The end of a gantry's floor rail is tapered underneath, and this part closes it against dust and knocks.

- Two side walls stand 296 apart. Measured from the rail's tip and the floor, their edge drops from 500 to 415 at the tip, slopes back to 150 high at 175 from the tip, then runs level.
- A top plate rests above, with its underside at 480.
- A 12 mm bottom plate begins 300 from the tip, with its lower face at 150.
- The outside should follow the walls' edges, so that it can be welded along them.
- It carries no machine load, but trucks and beams may bump it.
- Quantity: 160 a year.

Three flat plates would close this end with two extra seams across the most exposed corners. One strip of 8 mm S235, laser-cut and folded twice, follows the whole edge instead.

The bends turn about 33° and 57°, with an inside radius of 12 mm, one and a half times the thickness. After the bends, some 59 mm of straight lip is left at the top and 114 mm at the bottom, so the press brake has something to hold at both ends.

The cap is 296 wide and sits between the walls, where a weld along each edge holds it. Its lower face is flush with the bottom plate, so the joint at 300 is a plain butt weld. The plate is thick enough to stand knocks without a rib behind it.

CAD program (CadQuery, mm):

```python
"""Nose cap."""

import math
import cadquery as cq

RAIL_WIDTH = 320
RAIL_LOW = 150
RAIL_TOP = 500
RAIL_WALL = 12
RAIL_DECK = 20
RAIL_INSIDE = RAIL_WIDTH - 2 * RAIL_WALL
NOSE_RAKE = 175
NOSE_CHIN = 415
NOSE_CAP = 300
THICKNESS = 8
BEND_RADIUS = 12  # inside

# The inside corners lie where the sheet's inner faces meet
lean = math.atan2(NOSE_RAKE, NOSE_CHIN - RAIL_LOW)  # of the raked face, from vertical
chin_inside = (THICKNESS, NOSE_CHIN + THICKNESS * math.tan(lean / 2))
foot_inside = (NOSE_RAKE + THICKNESS * math.tan((math.pi / 2 - lean) / 2), RAIL_LOW + THICKNESS)

nearest = cq.selectors.NearestToPointSelector

result = (
    cq.Workplane("YZ")
    .polyline([
        (0, RAIL_TOP - RAIL_DECK),
        (0, NOSE_CHIN),
        (NOSE_RAKE, RAIL_LOW),
        (NOSE_CAP, RAIL_LOW),
        (NOSE_CAP, RAIL_LOW + THICKNESS),
        foot_inside,
        chin_inside,
        (THICKNESS, RAIL_TOP - RAIL_DECK),
    ])
    .close()
    .extrude(RAIL_INSIDE / 2, both=True)
    .edges(nearest((0, 0, NOSE_CHIN)) + nearest((0, NOSE_RAKE, RAIL_LOW)))
    .fillet(BEND_RADIUS + THICKNESS)
    .edges(nearest((0, *chin_inside)) + nearest((0, *foot_inside)))
    .fillet(BEND_RADIUS)
)
```
